This part joins the nut of a racking screw to a breaker truck and passes on 3 kN in use and 9 kN, forward or rearward, when the truck jams. Taken from the screw's axis and seen from the front, the truck's bracket has M10 holes 88 mm left and 60 mm right, at 7 mm above and 62 mm below; two 10 mm rods, 30 mm either side and 14 mm above, clamp the part between the nut, 92 mm wide, and a cage 100 mm wide; the 30 mm screw passes through freely; and 48 mm below, a 30 mm hub turns 35 degrees in the part, held between a shoulder and a clip 8.5 mm apart. Production is 1,000 a year, for dusty indoor switchgear.

The plate must carry 9 kN from a nut to four bolts that are not centred on it, and give a lever's hub its bearing. It is flat, laser-cut from 8 mm S355, and needs no other shaping. The thickness leaves the hub 0.5 mm of end play.

The left bolts are the farther pair. They take 9,000 x 60 / 148 = 3.6 kN, 42 mm beyond the nut's edge, which bends the 118 mm high plate to about 120 MPa averaged over its height.

The bolt holes are upright slots, 11 x 14 mm, so the plate can shift 2 mm up or down on the M10 bolts and be lined up with the screw before they are tightened. The 176 x 118 mm outline keeps at least 6.5 mm of metal outside them. Rods and hub have 0.3 mm of clearance. The screw's opening is 32 mm wide and extends upward to 47 mm high.

The part in build123d (millimetres):

```python
"""Truck plate."""

from build123d import *

THICK = 8
CUT_PLAY = 0.3
CLEAR = {4: 4.5, 5: 5.5, 6: 6.6, 8: 9, 10: 11}  # ISO 273 clearance holes
SCREW_HOLE, TRUCK_HOLE_RISE = 32, 15
TRUCK_XS, TRUCK_ZS = (-104, 72), (-76, 42)
TRUCK_SLOTS, TRUCK_SLOT_L = [(x, z) for x in (-88, 60) for z in (7, -62)], 14
TIE_XS = (-30, 30)
TIE_RISE = 14
TIE_SHANK = 10
SHAFT_DROP = 48
HUB_D = 30


def patch(us, vs, mode=Mode.ADD):
    """A rectangle between two pairs of coordinates."""
    with Locations((sum(us) / 2, sum(vs) / 2)):
        Rectangle(us[1] - us[0], vs[1] - vs[0], mode=mode)


def holes(d, *places):
    with Locations(*places):
        Circle(d / 2, mode=Mode.SUBTRACT)


def slots(length, width, *places, rotation=0):
    with Locations(*places):
        SlotOverall(length, width, rotation=rotation, mode=Mode.SUBTRACT)


with BuildPart() as plate:
    with BuildSketch() as outline:
        patch(TRUCK_XS, TRUCK_ZS)
        fillet(outline.vertices(), 4)
        slots(SCREW_HOLE + TRUCK_HOLE_RISE, SCREW_HOLE, (0, TRUCK_HOLE_RISE / 2), rotation=90)
        holes(TIE_SHANK + CUT_PLAY, *[(x, TIE_RISE) for x in TIE_XS])
        holes(HUB_D + CUT_PLAY, (0, -SHAFT_DROP))
        slots(TRUCK_SLOT_L, CLEAR[10], *TRUCK_SLOTS, rotation=90)
    extrude(amount=THICK)

result = plate.part
```
